One side of a robot's tilting wrist hangs on this stub. Distances run outward from the wrist's flat cheek, which has a 42 mm bore 4 deep, with a 0.6 mm lead-in at its mouth, and four M4 threads at 27.5 mm radius, at 12°, 168°, 198° and 342°, with 90° upward. The stub carries a 65 × 85 × 10 ball bearing held in the forearm from 2.5 to 12.5. A cover leaves room out to 28. Two 4 mm leads run from outside along the tilt axis to a motor behind the cheek. The motor is let down from above with its leads on, after the stub is in place, so they must slide down a groove in the cheek, 12 mm wide and 5 deep, to the axis, without touching the bearing. A cap's tongue, 11.4 mm wide, then closes the groove; it stands out to 1.4. The bearing load reaches about 1 kN when the forearm rolls hard. Build 300 a year.

The leads need the middle, so the stub is a ring with a 30 mm bore. I turn it from C45, because the 65 mm seat takes a pressed bearing and the wall outside the screw holes is only 2.8 mm.

A 42 mm spigot, 3 long, centres it in the cheek and takes the load. Its 0.4 mm chamfer and the lead-in of the cheek's bore leave 2 mm of it to bear: 1,000 / (42 × 2) = 12 MPa. The screws only clamp. A lip 70 across, from 12.5 to 15, holds the bearing's inner ring from outside.

A 12 mm slot is milled upward through the inner end and stops at height 2, half a millimetre short of the bearing. Together with the groove in the cheek it lets the leads slide down to the bore as the motor is lowered. The leads are drawn over the corner where the slot's end meets the bore. Left as milled, it would be a sharp steel edge that can cut their sheaths, so I round it to 0.5 mm. The screw holes follow the cheek's uneven pattern, so the slot can only end up on top. The outer mouth of the bore has a 2 mm chamfer, which is kind to the leads.

CAD program (CadQuery, mm):

```python
"""Trunnion."""

import math
import cadquery as cq

M5 = 0.02
CLEAR = {3: 3.4, 4: 4.5, 5: 5.5, 6: 6.6, 8: 9, 10: 11, 14: 15.5, 16: 18}


def polar(r, angle, centre=(0, 0)):
    return centre[0] + r * math.cos(math.radians(angle)), centre[1] + r * math.sin(math.radians(angle))


BEARING_6813 = (65, 85, 10)
FORK_GAP = 66
CHEEK_RIGHT = -64
TRUNNION_SCREWS = [polar(27.5, a) for a in (12, 168, 198, 342)]  # uneven, so that the trunnion goes on with its slot upward
LEAD_SLOT, LEAD_SLOT_Y = 12, -FORK_GAP  # the motor's leads slide down it to the trunnion's bore: its width, and how far out it reaches, counted like CHEEK_RIGHT from the wrist's middle
TRUNNION_PILOT = 42

JOURNAL_6813 = (BEARING_6813[0] + M5) / 2
PILOT_R = TRUNNION_PILOT / 2 - 0.01
TRUNNION_L, TRUNNION_LIP = 15, 12.5  # z runs out from the wrist's right cheek
TRUNNION = [
    (15, -2.5), (15.5, -3),
    (PILOT_R - 0.4, -3), (PILOT_R, -2.6),
    (PILOT_R, 0),
    (JOURNAL_6813 - 0.6, 0), (JOURNAL_6813, 0.6),
    (JOURNAL_6813, TRUNNION_LIP),
    (35, TRUNNION_LIP),
    (35, TRUNNION_L - 0.5), (34.5, TRUNNION_L),
    (17, TRUNNION_L), (15, TRUNNION_L - 2),
]
SLOT_END = CHEEK_RIGHT - LEAD_SLOT_Y

trunnion = cq.Workplane("XZ").polyline(TRUNNION).close().revolve(360, (0, 0, 0), (0, 1, 0))

screws = (
    cq.Workplane("XY", origin=(0, 0, -1))
    .pushPoints(TRUNNION_SCREWS)
    .circle(CLEAR[4] / 2)
    .extrude(TRUNNION_L + 2)
)
lead_slot = cq.Workplane("XY", origin=(0, 0, -4)).box(LEAD_SLOT, 41, SLOT_END + 4, centered=(True, False, False))

# The leads are drawn over the corner between the slot's end and the bore; this is the half section of the cut that rounds it
lead_round = (
    cq.Workplane("XZ")
    .moveTo(14, SLOT_END - 1)
    .lineTo(16, SLOT_END - 1)
    .lineTo(16, SLOT_END)
    .lineTo(15.5, SLOT_END)
    .tangentArcPoint((15, SLOT_END + 0.5), relative=False)
    .lineTo(15, SLOT_END + 1)
    .lineTo(14, SLOT_END + 1)
    .close()
    .revolve(360, (0, 0, 0), (0, 1, 0))
    .intersect(
        cq.Workplane("XY", origin=(0, 0, SLOT_END - 2)).box(LEAD_SLOT, 20, 4, centered=(True, False, False))
    )
)

result = trunnion.cut(screws).cut(lead_slot).cut(lead_round)
```
